Bottles stand in single file on a conveyor, interrupted in the middle by a star wheel. Along the rear of the lane, one rail on each side of the wheel backs a plastic strip that the bottles touch.

- Datum: the lane's centreline and the wheel's axis, which lies 92.5 mm behind it.
- Strip: 6 mm thick, 21 mm high, its face 10.5 mm from the centreline. A dovetail on its back widens from 6 to 8 mm over 4 mm.
- Brackets: faces 41 mm from the centreline, with M5 screws at 266 and 745 mm from the axis on one side, 322 and 600 mm on the other.
- Ends: the conveyor ends at 795 mm. The wheel's fixed guide has a radius of 232 mm.
- Side load under 5 N.
- 80 a year.

Between bracket and strip there are 41 - 10.5 - 6 = 24.5 mm, and the strip is 21 mm high. A 24.5 x 21 mm guide rail profile in 6063 fills that, with a dovetail groove for the strip on one face and a slot for M5 nuts on the other. Both run the full length, so the only work is sawing.

The nut slot also settles the brackets. They stand at different places on the two sides of the wheel, and nuts slide to either. One length then serves both sides without drilling.

Each rail is 567 mm long, from 228 to 795 mm. At the rail's outer face the wheel's guide reaches √(232² - 51.5²) = 226 mm, so about 2 mm stays free. The longest overhang, 195 mm past a 278 mm span between brackets, bends about 0.02 mm under 5 N.

The model, in build123d:

```python
"""Rear rail. x runs along the lane from the rail's middle, 511.5 from the wheel's axis; y runs from the bracket's face toward the lane, and z up from mid-height."""

from build123d import *

CONV_L = 1590
RAIL_H = 21
RAIL_W = 24.5
RAIL_ENDS = {-1: 168, 1: 228}


def outline(points, r=0, plane=Plane.XY):
    with BuildSketch(plane) as sketch:
        with BuildLine():
            FilletPolyline(*points, radius=r, close=True) if r else Polyline(*points, close=True)
        make_face()
    return sketch.sketch


DOVETAIL = [(0, -3), (-4, -4), (-4, 4), (0, 3)]


def rail_section():
    """From the bracket's face at 0 toward the lane: a slot for M5 nuts outside, a dovetail inside."""
    nut_slot = [(0, 2.8), (2, 2.8), (2, 4.15), (8.5, 4.15), (8.5, -4.15), (2, -4.15), (2, -2.8), (0, -2.8)]
    return [(0, -RAIL_H / 2), (RAIL_W, -RAIL_H / 2), *((RAIL_W + u, v) for u, v in DOVETAIL), (RAIL_W, RAIL_H / 2), (0, RAIL_H / 2), *nut_slot]


section = rail_section()
side = 1

with BuildPart() as part:
    extrude(outline(section, plane=Plane.YZ), (CONV_L / 2 - RAIL_ENDS[side]) / 2, both=True)

result = part.part
```
